Every motor leaves with its ratings, connection data and serial number on one side, readable for the life of the machine. We need 8,000 labels a year.

The side is flat and painted, 54 mm high between the corner flutes, and runs from 10 to 132 mm behind the mounting face. Case and rear shield meet 101 mm behind that face. A 3 mm dowel hole lies on the side's centreline at 73 mm, and the label should hide it. It should also bridge the joint, so that we can see if the shield has been taken off.

Expect coolant, oily hands and a surface that gets hot to the touch.

Polyester film stands oil and coolant better than paper and bends over small steps in the paint. I take 0.2 mm self-adhesive PET, cut on a steel-rule die.

At 62 x 21 mm it gives room for the data and fits easily on the 54 mm flat. Centred 99 mm behind the mounting face, it runs from 68 to 130 mm. It covers the dowel hole and lies about 30 mm on each side of the joint, so taking off the shield means cutting or peeling it. Plain polyester is tough enough to be peeled whole and stuck back, which would hide the opening. The film must therefore be a tamper-evident (void) grade, rated for the hot case, which leaves a lasting pattern when it is lifted. Its middle sits 7.5 mm above the centreline, which still leaves 1.5 mm of film below the hole.

The corners are rounded to 0.8 mm, because sharp corners lift first.

The part in FreeCAD (millimetres):

```python
"""Rating label."""

import FreeCAD as App
import Part
from FreeCAD import Vector

LABEL_L, LABEL_H, LABEL_T = 62, 21, 0.2
CORNER_R = 0.8

label = Part.makeBox(LABEL_L, LABEL_H, LABEL_T, Vector(-LABEL_L / 2, -LABEL_H / 2, 0))
corners = [
    e for e in label.Edges
    if abs(e.Vertexes[0].X - e.Vertexes[1].X) < 1e-6
    and abs(e.Vertexes[0].Y - e.Vertexes[1].Y) < 1e-6
]
label = label.makeFillet(CORNER_R, corners)

result = label
Part.show(result)
```
